An oven door hangs on two brackets, one at its foot and one at its head, each screwed to the face of a front frame of 1.5 mm steel sheet; this part gives the screws their hold behind the frame. Seen from the door's axis and the bracket's outer face, three M4 screws lie 21 mm inward and 4 mm outward of the axis, both 16 mm from that face, and 8.5 mm inward, 42 mm from it. They reach 6 mm behind the frame's front face. A hard shove on the fully open door pulls each bracket with about 640 N at a pin 34 mm in front of the frame. The side wall stands 17.5 mm outward of the axis, insulation starts 15 mm behind the frame's face, and no hand gets in there later. At two an oven, 2,400 are needed a year.

In the frame's own 1.5 mm sheet an M4 thread would have only two turns, too few for a bracket that is pried off with 640 N. A plate 4 mm thick gives nearly six turns, 4 / 0.7, and the screws just pass through it.

It is laser cut from S235, tapped, and welded behind the frame. Loose nuts would not do, because the space behind is shut once the insulated chamber is in.

The plate measures 40 x 42 mm. That leaves at least 7.5 mm from each hole's centre to an edge, and spreads the pull over the thin frame instead of leaving it at three points. On the outer side it ends 11.5 mm from the door's axis, 6 mm short of the side wall.

The three holes are symmetrical about the plate's upright middle line, so the same piece, turned end for end, serves the upper bracket.

CAD program (FreeCAD, mm):

```python
"""Hinge plate. x runs from its upright middle line, which lies 8.5 mm inward of the door's axis, and y from the bracket's outer face."""

import FreeCAD as App
import Part
from FreeCAD import Vector

PLATE_T = 4
HINGE_LEFT = -30
HINGE_RIGHT = 13
HINGE_SCREWS = ((-21, 16), (4, 16), (-8.5, 42))  # from the axis and from the bracket's outer face
HINGE_MID = (HINGE_LEFT + HINGE_RIGHT) / 2

mid_y = (HINGE_SCREWS[0][1] + HINGE_SCREWS[2][1]) / 2
plate = Part.makeBox(40, 42, PLATE_T, Vector(-40 / 2, mid_y - 42 / 2, 0))
corners = [e for e in plate.Edges if abs(e.Vertexes[0].Z - e.Vertexes[1].Z) > PLATE_T / 2]
plate = plate.makeFillet(2, corners)
for x, z in HINGE_SCREWS:
    plate = plate.cut(Part.makeCylinder(4 / 2, PLATE_T + 2, Vector(x - HINGE_MID, z, -1)))  # M4

result = plate
Part.show(result)
```
